A toy dustpan has to store its hand brush and hang on a trolley. Take the point where the brush's handle meets its head as datum, y toward the bristles. The handle is 18 mm wide, round in front, hollow from behind with 1.8 mm walls, and ends at y = −74; its back lies 6.75 mm behind its widest plane. The head widens from 54 mm at y = 0 to 104 mm at y = 29, and the bristles fan out to 116 mm at their ends, at y = 87.

The pan stands handle down in a rectangular loop, 32.7 x 21.7 mm inside and 13 mm high, leaning 22 degrees sideways. It comes to rest on a bar at x = 22, y = −3. A child must be able to pull the brush out by hand, but it may not drop out when the pair is lifted. We need 100,000 a year, for indoor use.

The pan is an open polypropylene tray with 1.8 mm walls, drafted by 4 degrees, so it leaves a simple two-part mould. It is 121 mm wide at its floor, which leaves 117.4 mm between the walls, enough for the brush's 116 mm of bristles, and its floor thins to 0.9 mm at the lip to let dirt slide on.

The handle is a channel, 23 mm wide at its floor and 14 mm high, in which the brush's handle lies. At 22 degrees it still passes the loop. Where it meets the tray, a shoulder at y = −3 lands on the bar.

Four nibs stand 17 mm apart across the channel. They catch the 18 mm handle by 0.5 mm on each side, 3 mm above its widest plane; sloped faces let it in, and the channel's walls spring apart. Openings in the floor let the mould form the nibs without slides.

The nibs don't stop the brush from sliding lengthwise. A rib, 5 mm high, does: it stands inside the end of the hollow handle.

The model, in FreeCAD:

```python
"""Dustpan. It lies on XY, with the lip toward +y."""

import math
import FreeCAD as App
import Part
from FreeCAD import Vector

THIN = 1.8
DRAFT, CORE_DRAFT = 1, 0.6
BAR_T = 13.5
BRUSH_L, BRUSH_R = 74, 9
PAN_W, PAN_LIP, PAN_SHOULDER, PAN_BACK_W, PAN_BACK = 121, 98, 32, 60, -3
PAN_HANDLE_W, PAN_H, PAN_HANDLE_H, PAN_DRAFT = 23, 19, 14, 4
NIB_Y, NIB_L, NIB_CATCH = (-24, -42), 10, 0.5  # hold the brush
STOP_L, STOP_T, STOP_H = 5, 1.2, 5  # stands in the brush's hollow handle, so that it can't slide out


def polygon(points):
    return Part.Face(Part.makePolygon(points + points[:1]))


def tapered_block(width, length, height, taper):
    """A block that stands centred on the origin and narrows upward."""
    x, y = width / 2, length / 2
    d = height * math.tan(math.radians(taper))
    block = Part.makeWedge(-x, 0, -y, d - y, d - x, x, height, y, y - d, x - d)
    block.rotate(Vector(0, 0, 0), Vector(1, 0, 0), 90)
    return block


def pan_profile():
    """All that lies above the dustpan's top edge."""
    far = 2 * PAN_LIP
    corners = [(-far, PAN_HANDLE_H), (-30, PAN_HANDLE_H, 30), (-5, PAN_H, 30), (PAN_SHOULDER, PAN_H, 60), (PAN_LIP - 9, 13, 8),
               (PAN_LIP - 3, THIN + 0.4), (PAN_LIP, 0.9), (far, 0.9), (far, far), (-far, far)]
    side = polygon([Vector(-far, c[0], c[1]) for c in corners]).extrude(Vector(2 * far, 0, 0))
    for corner in corners:
        if len(corner) == 3:
            y, z, radius = corner
            edges = [e for e in side.Edges if all(math.hypot(v.Y - y, v.Z - z) < 1e-4 for v in e.Vertexes)]
            side = side.makeFillet(radius, edges)
    return side


def tray(inset):
    """The dustpan's body, filled, and running on past the lip and the top edge."""
    x, end = PAN_HANDLE_W / 2, -BRUSH_L - THIN - 0.3
    right = [(x, end, x - 0.5), (x, PAN_BACK, 7), (PAN_BACK_W / 2, PAN_BACK, 8), (PAN_W / 2, PAN_SHOULDER, 10), (PAN_W / 2, PAN_LIP + 20, 5)]
    corners = right + [(-cx, cy, r) for cx, cy, r in reversed(right)]
    points = [Vector(cx, cy, inset) for cx, cy, r in corners]
    height = PAN_H + 2
    flare = height * math.tan(math.radians(PAN_DRAFT))

    def slant(point, along):
        """Bottom and top of the wall at a point of the outline."""
        outward = Vector(along.y, -along.x, 0)
        return point - outward * inset, point + outward * (flare - inset) + Vector(0, 0, height)

    # Conical walls at the corners
    bends, slants = [], []
    for i, point in enumerate(points):
        radius = corners[i][2]
        a = (point - points[i - 1]).normalize()
        b = (points[(i + 1) % len(points)] - point).normalize()
        turn = math.atan2(a.x * b.y - a.y * b.x, a.dot(b))
        sign = math.copysign(1, turn)
        reach = radius * math.tan(abs(turn) / 2)
        start = point - a * reach
        centre = start + Vector(-a.y, a.x, 0) * (radius * sign)
        first, last = slant(start, a), slant(point + b * reach, b)
        line = Part.LineSegment(first[0], first[1]).toShape()
        bends.append(line.revolve(centre, Vector(0, 0, sign), math.degrees(abs(turn))))
        slants.append((first, last))

    # All walls in order round the outline, with a flat one before each corner
    walls = []
    for i, bend in enumerate(bends):
        low1, high1 = slants[i - 1][1]
        low2, high2 = slants[i][0]
        walls += [polygon([low1, low2, high2, high1]), bend]

    # Bottom and top
    caps = []
    for z in (inset, inset + height):
        rim = [e for w in walls for e in w.Edges if all(abs(v.Z - z) < 1e-4 for v in e.Vertexes)]
        caps.append(Part.Face(Part.Wire(rim)))

    shell = Part.makeShell(walls + caps)
    shell.sewShape()
    body = Part.makeSolid(shell)
    edges = [e for e in body.Edges if all(abs(v.Z - inset) < 1e-4 for v in e.Vertexes)]
    return body.makeFillet(2.5 - inset, edges)


NIB_X = BRUSH_R - NIB_CATCH
NIB_Z = THIN + BAR_T / 2 + math.sqrt(BRUSH_R**2 - NIB_X**2) + 0.02


def nib_windows():
    # Openings in the floor for the steel that forms the nibs
    height = NIB_Z + 1
    spread = 2 * height * math.tan(math.radians(CORE_DRAFT))
    window = tapered_block(1.5 + spread, NIB_L + 0.4 + spread, height, CORE_DRAFT)
    return [window.translated(Vector(s * (NIB_X + 0.55), y, -1)) for s in (1, -1) for y in NIB_Y]


wall = PAN_HANDLE_W / 2 - THIN
beyond_lip = Part.makeBox(2 * PAN_W, PAN_LIP, 2 * PAN_W, Vector(-PAN_W, PAN_LIP, -PAN_W))
pan = tray(0).cut(tray(THIN)).cut(pan_profile()).cut(beyond_lip)
for s in (1, -1):
    nib = [(s * NIB_X, NIB_Z), (s * NIB_X, NIB_Z + 0.3), (s * wall, PAN_HANDLE_H), (s * (wall + 1.5), PAN_HANDLE_H),
           (s * (wall + 0.2), THIN - 0.5), (s * (wall - 0.5), THIN - 0.5), (s * (wall - 0.5), NIB_Z)]
    for y in NIB_Y:
        face = polygon([Vector(x, y - NIB_L / 2, z) for x, z in nib])
        pan = pan.fuse(face.extrude(Vector(0, NIB_L, 0)))
for window in nib_windows():
    pan = pan.cut(window)
stop = tapered_block(STOP_T, STOP_L, STOP_H, DRAFT)
stop.translate(Vector(0, THIN + 0.3 - BRUSH_L + STOP_L / 2, THIN))
pan = pan.fuse(stop).removeSplitter()

result = pan
Part.show(result)
```
